An air cylinder is cushioned by a needle that throttles its exhaust. This piece holds that needle in the cylinder cover. Depths are measured inward from the cover's face.

- The cover is tapped M6 x 0.5 from 1.85 to 8.3 mm deep. Above the thread is a 6.9 mm counterbore for an O-ring 5 x 1. The hole ends at 9.5 mm, where the 1.5 mm exhaust orifice begins. The cushion air enters through the hole's side, by a 2 mm bypass centred 7.2 mm deep.
- A shim ring 6 x 9 x 0.5 mm lies on the cover's face, under this piece.
- The needle has an M4 x 0.5 thread and a 4 mm land with an O-ring 2.5 x 1. That ring works between 2.0 and 5.9 mm deep. The needle enters from the inner end and must not be able to come out at the front.
- A lock nut, 6 mm across flats, bears on the outer end.
- Air to 0.7 MPa, with brief peaks above.
- 2,000 a year.

Turned from 7 mm hexagon bar in free-cutting steel, the body gets its spanner faces from the stock. The head is 2.5 mm high, enough to seat the lock nut outside the cover. Nickel plating protects it.

Under the head, a neck of 5.3 mm diameter and 1.85 mm width is both the thread's relief and the O-ring's groove. In the 6.9 mm counterbore it leaves a 0.8 mm gap, so a 1 mm ring is squeezed by 20%. The wall at the neck is 0.6 mm.

Inside, only the outer 4 mm is threaded M4 x 0.5. The rest is a smooth 4.1 mm bore for the needle's seal. The end of the thread also catches the needle's land, so the needle cannot be screwed out under pressure. A 30° ramp at the inner mouth leads the small O-ring in. The shank is 7 mm long and ends 3 mm short of the hole's floor, leaving the orifice free. An 8 mm shank covers most of the bypass: little more than 1 mm² stays open, against the orifice's 1.8 mm², so a wide-open needle no longer sets the flow. The 7 mm shank leaves 2.8 mm² open, and the smooth bore still reaches the 5.9 mm that the needle's ring needs.

The model, in FreeCAD:

```python
"""Valve body. Its hexagon stands on z = 0, on the shim ring; the cover's face is at z = -0.5, and depths run toward -z."""

import math
import FreeCAD as App
import Part
from FreeCAD import Vector

EDGE = 0.3  # broken edge
RAMP = 30  # slope of a seal's lead-in, from the axis
M4_FINE = (4, 0.5, 3.5)
M6_FINE = (6, 0.5, 5.5)
GASKET_T = 0.5
VALVE_AF, VALVE_HEX_H = 7, 2.5
VALVE_SHANK, VALVE_NECK_D, VALVE_NECK_W, VALVE_THREAD, VALVE_BORE_D, VALVE_LEAD = 7, 5.3, 1.85, 4, 4.1, 0.35  # a longer shank would cover the bypass
VALVE_NECK = (VALVE_NECK_D, -GASKET_T - VALVE_NECK_W, VALVE_NECK_W)  # thread relief and O-ring groove in one


def turned(*points):
    """A body of revolution about z through (diameter, z) points."""
    profile = [Vector(d / 2, 0, z) for d, z in points]
    face = Part.Face(Part.makePolygon(profile + profile[:1]))
    return face.revolve(Vector(0, 0, 0), Vector(0, 0, 1), 360)


def ring(inner, outer, z, height):
    return turned((inner, z), (outer, z), (outer, z + height), (inner, z + height))


def groove(size):
    """The room of an outside groove, given as diameter, height and width."""
    d, z, width = size
    return ring(d, d + 10, z, width)


def ramp(step):
    """Length of a seal's lead-in that rises by step."""
    return step / math.tan(math.radians(RAMP))


def bored(d, depth, lead=0.0):
    """The room of a hole that runs down from z = 0."""
    mouth = [(d + 2 * lead, 0), (d, -lead)] if lead else [(d, 0)]
    return turned((0, 0), *mouth, (d, -depth), (0, -depth))


def seal_bore(d, depth, lead):
    """The room of a bore that runs down from z = 0, and that a seal enters over a ramp."""
    return turned((0, 0), (d + 2 * lead, 0), (d, -ramp(lead)), (d, -depth), (0, -depth))


def cut(piece, room, point, normal=(0, 0, 1)):
    """Takes a hole's room out of the piece, at a point of a face that looks along normal."""
    place = App.Placement(Vector(*point), App.Rotation(Vector(0, 0, 1), Vector(*normal)))
    return piece.cut(room.transformed(place.toMatrix()))


def hexagon(af, z, height, ends=(True, True)):
    """A hexagonal prism with the corners of its lower and upper end turned off at 30 degrees."""
    corners = af / math.cos(math.pi / 6) + 0.2
    flat = 0.96 * af
    drop = (corners - flat) / 2 * math.tan(math.pi / 6)
    low = [(flat, z), (corners, z + drop)] if ends[0] else [(corners, z)]
    high = [(corners, z + height - drop), (flat, z + height)] if ends[1] else [(corners, z + height)]
    r = af / 2 / math.cos(math.pi / 6)
    points = [Vector(r * math.cos(i * math.pi / 3), r * math.sin(i * math.pi / 3), z) for i in range(6)]
    prism = Part.Face(Part.makePolygon(points + points[:1])).extrude(Vector(0, 0, height))
    return prism.common(turned((0, z), *low, *high, (0, z + height)))


d = M6_FINE[0]
part = hexagon(VALVE_AF, 0, VALVE_HEX_H, (False, True))
part = part.fuse(turned((0, 0), (d, 0), (d, EDGE - VALVE_SHANK), (d - 2 * EDGE, -VALVE_SHANK), (0, -VALVE_SHANK))).removeSplitter()
part = part.cut(groove(VALVE_NECK))
part = cut(part, bored(M4_FINE[0], VALVE_THREAD, 0.2), (0, 0, VALVE_HEX_H))
part = cut(part, seal_bore(VALVE_BORE_D, VALVE_SHANK + VALVE_HEX_H - VALVE_THREAD, VALVE_LEAD), (0, 0, -VALVE_SHANK), (0, 0, -1))

result = part
Part.show(result)
```
